- Closes the socket of a suspension ball joint in a small four-wheeled robot, and sets the ball's play.
- Datum: the ball's centre, with the axis pointing out of the socket.
- The ball is nickel-plated steel, 10 mm in diameter. It has a flat 4.5 mm from its centre, with a 2.5 mm hexagon socket in it. That socket must stay in reach of its key with this part fitted.
- The socket body has an M12 × 1 internal thread from 1 to 10 mm above the centre. Nothing may stand out beyond 10 mm.
- Play at the ball: about 0.03 mm, adjustable.
- Load: up to 150 N outward from the ball when the robot lands from a drop. The ball swings with suspension and steering.
- Road dust and splashes.
- 240 a year.

The part must hold a steel ball closely, adjust finely and leave a way through for a key. I turn it from brass, which runs well against the plated ball and threads cleanly.

It is a headless M12 × 1 plug, from 2.5 to 9 mm above the ball's centre, so it ends 1 mm inside the mouth. One turn moves it 1 mm, so the 0.03 mm of play is only 10 to 15 degrees of turn. Nothing in the cap's shape holds that setting, and the swinging ball can work it loose. So the cap goes in with a drop of low-strength threadlocker on its thread, kept off the cone, and the play is set before it cures. A key can still break it loose to adjust it again; the thread then gets a fresh drop.

The inner face is a 45 degree cone rather than a spherical cup. A cone is one plain cut, centres the ball, and touches it on a circle of 3.5 mm radius.

A 4 mm hexagon is broached right through. It drives the cap and lets the ball's 2.5 mm key pass. Its corners reach 2.3 mm from the axis, inside the contact circle, so the seat stays whole. Both ends of the thread have 0.6 mm chamfers to start it.

CAD program (OpenSCAD, mm):

```openscad
// Ball cap.

$fn = 96;

BALL_D = 10;
CAP_D = 12; // M12 x 1, set with low-strength threadlocker
CAP_FROM = 2.5;
CAP_TO = 9;
CAP_KEY = 4;
BALL_PLAY = 0.03;

eps = 0.01;

module hexagon(across) {
    circle(r = across / 2 / cos(30), $fn = 6);
}

// The 2D children, extruded between two heights.
module slab(start, end) {
    translate([0, 0, start])
        linear_extrude(height = end - start)
            children();
}

// A body of revolution through [radius, height] points.
module turned(points) {
    rotate_extrude()
        polygon(points);
}

BALL_CAP = [
    [CAP_D / 2 - 0.6, CAP_FROM],
    [CAP_D / 2, CAP_FROM + 0.6],
    [CAP_D / 2, CAP_TO - 0.6],
    [CAP_D / 2 - 0.6, CAP_TO]
];
CAP_CONE = (BALL_D / 2 + BALL_PLAY) * sqrt(2) - CAP_FROM;

module cap() {
    difference() {
        turned(concat(
            [[0, CAP_FROM + CAP_CONE], [CAP_CONE, CAP_FROM]],
            BALL_CAP,
            [[0, CAP_TO]]
        ));
        slab(CAP_FROM, CAP_TO + eps)
            hexagon(CAP_KEY);
    }
}

cap();
```
